A micro servo under a robot's dome swings a plug-in toy arm, and this part hangs the servo from the dome. The arm's vertical axis is x = y = 0, with +y to the rear, and height zero is the top of the servo's ears. The case, 12.2 by 22.8 mm, is centred at y = 5.3 and comes in from below; its ears have 2 mm holes at y = −8.6 and 19.2. The dome offers two bosses with 2 mm pilot holes at (±18, 5), facing down at 23.8. Above the servo, the arm's socket, 19.2 across, turns in a collar of the dome with its underside at 21.5. Between the two, from 8.7 to 17.9, a clutch fork on the servo's spline swings 45° each way from straight ahead. It reaches 13.4 mm from the axis at its front end and 7 mm at the sides and rear, and the socket's stub ends 0.6 mm above the fork's hub. Plugging an arm in pushes the socket down with up to 25 N, which must not reach the servo. The servo stalls at 0.18 N m, and a circuit board begins at y = 26. Quantity: 10,000 yearly.

Two forces have to go round or through the servo's mounting: the plug's push and the servo's own torque.

The push is caught by two ribs that end 0.15 mm under the socket. Each grows out of a hollow pillar that is screwed to the dome, so about 12 N a side goes straight there. The ribs share the pillars' line, 5 mm behind the axis, so the collar has to take the socket's tilt.

The torque is small: 0.18 / 0.0278 = 6.5 N at each ear. A plate 2.8 mm thick with a 12.7 by 23.3 window surrounds the case. Bosses above it give the ear screws 6.3 mm of depth.

The part is straight-pull moulded in ABS. The pillars are bored from below and keep a 2 mm floor at the top, so ordinary 8 mm screws reach bosses almost 24 mm up.

CAD program (FreeCAD, mm):

```python
"""Servo bracket. The servo's ears lie under z = 0. The socket stands on its two ribs, so that no push reaches the servo."""

import math
import FreeCAD as App
import Part
from FreeCAD import Vector

WALL = 2
DRAFT = 1
PIN_DRAFT = 0.55
ROOT_R = WALL / 4
LARGE = dict(d=2.6, length=8, head=4.9, high=2.1, pilot=2, clear=2.9, boss=5.4)
EAR = dict(d=2, length=8, head=3.8, high=1.6, pilot=1.55, clear=2.3, boss=4.2)  # for the servo's 2 mm ear holes
WELL_BORE, WELL_D = 5.6, 8.6  # a sunk screw's well, at its floor
ARM_Z = 177.2
PLUG_L = 11.7
PLUG_FLOAT = 0.8
SOCKET_FLOOR = 3
STUB_L = 8
CLUTCH_HUB = 4.2
SPLINE_TOP = 13.8
SPLINE_L = 2.6
SOCKET_Z = ARM_Z - PLUG_L - PLUG_FLOAT - SOCKET_FLOOR
CLUTCH_Z = SOCKET_Z - STUB_L - 0.6 - CLUTCH_HUB
SERVO_Z = CLUTCH_Z + SPLINE_L - SPLINE_TOP
SERVO_EARS, SERVO_EAR_T, SERVO_CASE = (-8.6, 19.2), 2.5, (12.2, 22.8)
BRACKET_Z = SERVO_Z + SERVO_EAR_T
BRACKET_SCREWS, BRACKET_TOP, BRACKET_LOBE, BRACKET_T = [(-18, 5), (18, 5)], 164, 12, 2.8
UP = Vector(0, 0, 1)


def tan(angle):
    return math.tan(math.radians(angle))


def post(places, d, tip, root, draft=DRAFT):
    """Round bosses or cored holes, d across at the height tip, that widen toward the height root."""
    high = abs(root - tip)
    wide = d / 2 + high * tan(draft)
    low, upper = (d / 2, wide) if tip < root else (wide, d / 2)
    solids = []
    for x, y in places:
        base = Vector(x, y, min(tip, root))
        if not draft:
            solids.append(Part.makeCylinder(d / 2, high, base))
        else:
            solids.append(Part.makeCone(low, upper, high, base))
    return solids


def rounded(place, size, r, z):
    """The outline of a rectangle with round corners, centred on the place at the height z."""
    x, y = size[0] / 2 - r, size[1] / 2 - r
    corners = [(x, y), (-x, y), (-x, -y), (x, -y)]
    arcs = [
        Part.makeCircle(r, Vector(place[0] + cx, place[1] + cy, z), UP, 90 * i, 90 * i + 90)
        for i, (cx, cy) in enumerate(corners)
    ]
    edges = []
    for arc, following in zip(arcs, arcs[1:] + arcs[:1]):
        edges += [arc, Part.makeLine(arc.Vertexes[-1].Point, following.Vertexes[0].Point)]
    return Part.Wire(edges)


def pad(places, size, tip, root, r, draft=DRAFT):
    """Ribs, pads or pockets of that size at the height tip, that widen toward the height root."""
    more = abs(root - tip) * tan(draft)
    solids = []
    for place in places:
        wide = rounded(place, (size[0] + 2 * more, size[1] + 2 * more), r + more, root)
        if draft:
            solids.append(Part.makeLoft([wide, rounded(place, size, r, tip)], True, True))
        else:
            solids.append(Part.Face(wide).extrude(Vector(0, 0, tip - root)))
    return solids


def blend(shape, places, reach, r=ROOT_R):
    """Rounds the seams on the plate's top whose centres lie within reach of the places."""
    seams = []
    for edge in shape.Edges:
        c = edge.CenterOfMass
        if abs(c.z - BRACKET_T) < 0.01 and any(math.hypot(c.x - x, c.y - y) < reach for x, y in places):
            seams.append(edge)
    return shape.makeFillet(r, seams)


def pilots(places, screw, mouth, depth):
    """Pilot holes for thread-forming screws, from the height mouth over the signed depth."""
    return post(places, screw["pilot"] - (abs(depth) - 2) * tan(2 * PIN_DRAFT), mouth + depth, mouth, PIN_DRAFT)


ears = [(0, y) for y in SERVO_EARS]
middle, top = sum(SERVO_EARS) / 2, BRACKET_TOP - BRACKET_Z
screw_x, screw_y = BRACKET_SCREWS[1]

# Pillars: the screw wells and their ribs, with the upright corners between them rounded
ribs = [(x * 0.6, y) for x, y in BRACKET_SCREWS]
rib_top = SOCKET_Z - 0.15 - BRACKET_Z
wells = post(BRACKET_SCREWS, WELL_D, top, BRACKET_T - 1, 0.6)
pillars = wells[0].multiFuse(wells[1:] + pad(ribs, (7.8, 1.4), rib_top, BRACKET_T - 1, 0.3, 0.6)).removeSplitter()
corners = [
    e for e in pillars.Edges
    if e.Length > rib_top - BRACKET_T and abs(abs(e.CenterOfMass.x) - (screw_x - WELL_D / 2)) < 0.5
]
pillars = pillars.makeFillet(0.7, corners)

# Plate
lobe_r = BRACKET_LOBE / 2
slot = Part.Wire([
    Part.makeCircle(lobe_r, Vector(screw_x, screw_y, 0), UP, -90, 90),
    Part.makeLine(Vector(screw_x, screw_y + lobe_r, 0), Vector(-screw_x, screw_y + lobe_r, 0)),
    Part.makeCircle(lobe_r, Vector(-screw_x, screw_y, 0), UP, 90, 270),
    Part.makeLine(Vector(-screw_x, screw_y - lobe_r, 0), Vector(screw_x, screw_y - lobe_r, 0)),
])
reach = screw_x + lobe_r - 2
points = [
    Vector(side * x, screw_y + side * y, 0)
    for side in (1, -1)
    for x, y in ((10, -16), (reach, -4), (reach, 4), (10, 16))
]
outlines = [rounded((0, middle), (22, 36), 3, 0), slot, Part.makePolygon(points + points[:1])]
plates = [Part.Face(outline).extrude(Vector(0, 0, BRACKET_T)) for outline in outlines]
bracket = plates[0].multiFuse(plates[1:]).removeSplitter()

bracket = bracket.multiFuse(post(ears, EAR["boss"], 7.5, BRACKET_T - 1)).removeSplitter()
bracket = blend(bracket, ears, 1)
bracket = bracket.fuse(pillars).removeSplitter()
bracket = blend(bracket, ribs, 10)

cuts = pad([(0, middle)], [size + 0.5 for size in SERVO_CASE], 0, BRACKET_T + 1, 1, 0)
cuts += pilots(ears, EAR, 0, 6.3)
cuts += post(BRACKET_SCREWS, WELL_BORE, top - WALL, 0, 0.6)
cuts += post(BRACKET_SCREWS, LARGE["clear"], top - WALL, top, 0)
for tool in cuts:
    bracket = bracket.cut(tool)

result = bracket.removeSplitter()
Part.show(result)
```
